Each grapple jaw has two side plates, and you design that plate. Datum: the jaw's pivot; x outward, y up, blade upright.

The pivot pin is 39.75 mm across. A cross tube of 88.9 mm passes through you at (84, -14). The jaw's skin butts against your inner face: its outer surface is at x = 358 up to y = -132, then curves inward at a radius of 125 about (233, -132). The blade's seat, 19 mm thick, crosses your edge; its outer face is at x = 365, from y = -308 to -463. Optional side plates bolt on with M12 at (309, -193) and (323, -288). An M6 screw at (0, 27) locks the pin's cap.

One jaw can take 25 kN across its blade tip at y = -486, shared by two plates. The pin then puts up to 135 kN on your bore. Rubble grinds along the edges, and the space between the jaws should stay open. Yearly need: 1,200.

Edges that grind through rubble and also carry the jaw want one hard plate: 15.9 thick, 450 HB, cut by laser. The pin then bears on the bore with 135,000 / (40 x 14.3) = 236 MPa.

The inner edge is hollowed to a radius of 101, which opens the load space. The arm left beside it tapers toward the tip, as the bending does. At y = -300 it is about 71 wide and sees 12.5 kN x 186 mm / 13,300 mm³ = 175 MPa.

The outer edge stands at least 7 beyond the skin, so it wears first. It steps in by 19 at the bottom, where the seat lies against it. Round the cross tube the plate swells to a radius of 53, and the tube's hole has 0.4 of play for welding.

The pivot is bored to 40 in the loose plate, since a mandrel can then hold both sides in line during welding. The two 13 mm kit holes lie near the middle of the arm, where bending is least.

The model, in CadQuery:

```python
"""Shell side."""

from math import acos, atan2, cos, degrees, hypot, radians, sin
import cadquery as cq

T16 = 15.88
T19 = 19.05
LEAD_IN = 0.8  # chamfer at the mouth of a bore
FIT_UP = 0.4  # play of a welded tube or boss in its cut hole
PIVOT_D = 40
SHELL_BACK, SHELL_NOSE_R, SHELL_HUMP_R, SHELL_KNEE_Y, SHELL_KNEE_R = 365, 42, 53, -130, 145
SHELL_HEEL, SHELL_THROAT, SHELL_TOE, SHELL_TOE_Y = (45, -50, 22), (170, -190, -101), (334, -392, 22), -438
KIT_HOLES, KIT_D = [(309, -193), (323, -288)], 13  # for bolt-on side plates
TUBE = (84, -14)
TUBE_D = 88.9
BOLT_Y = -408.5
SEAT_ABOVE = 100
CAP_LOCK = 27


def polar(r, angle, about=(0, 0)):
    return about[0] + r * cos(radians(angle)), about[1] + r * sin(radians(angle))


def belt(wheels):
    """The outline drawn taut, anticlockwise, round circles (x, y, r); r < 0 is a hollow, r = 0 a corner."""
    normals = []
    for (x0, y0, r0), (x1, y1, r1) in zip(wheels, wheels[1:] + wheels[:1]):
        normals.append(degrees(atan2(y1 - y0, x1 - x0) - acos((r0 - r1) / hypot(x1 - x0, y1 - y0))))
    x, y, r = wheels[0]
    outline = cq.Workplane("XY").moveTo(*polar(r, normals[-1], (x, y)))
    for k, (x, y, r) in enumerate(wheels):
        come, go, after = normals[k - 1], normals[k], wheels[(k + 1) % len(wheels)]
        if r:
            sweep = (go - come) % 360 if r > 0 else -((come - go) % 360)
            outline = outline.threePointArc(polar(r, come + sweep / 2, (x, y)), polar(r, go, (x, y)))
        outline = outline.lineTo(*polar(after[2], go, after[:2]))
    return outline.close()


def plate_bore(d, t):
    """A bore through a plate that lies on z = 0, with a lead-in at each face."""
    return (
        cq.Workplane("XZ")
        .polyline([
            (0, 0), (0, t), (d / 2 + LEAD_IN, t), (d / 2, t - LEAD_IN),
            (d / 2, LEAD_IN), (d / 2 + LEAD_IN, 0),
        ])
        .close()
        .revolve(360, (0, 0, 0), (0, 1, 0))
    )


SEAT_TOP = BOLT_Y + SEAT_ABOVE

result = (
    belt([(0, 0, SHELL_NOSE_R), SHELL_HEEL, SHELL_THROAT, SHELL_TOE, (SHELL_BACK - T19, SHELL_TOE_Y, 0), (SHELL_BACK - T19, SEAT_TOP, 0),
          (SHELL_BACK, SEAT_TOP, 0), (SHELL_BACK - SHELL_KNEE_R, SHELL_KNEE_Y, SHELL_KNEE_R), (*TUBE, SHELL_HUMP_R)])
    .pushPoints([TUBE])
    .circle((TUBE_D + FIT_UP) / 2)
    .pushPoints(KIT_HOLES)
    .circle(KIT_D / 2)
    .pushPoints([(0, CAP_LOCK)])
    .circle(6 / 2)
    .extrude(T16)
    .cut(plate_bore(PIVOT_D, T16))
)
```
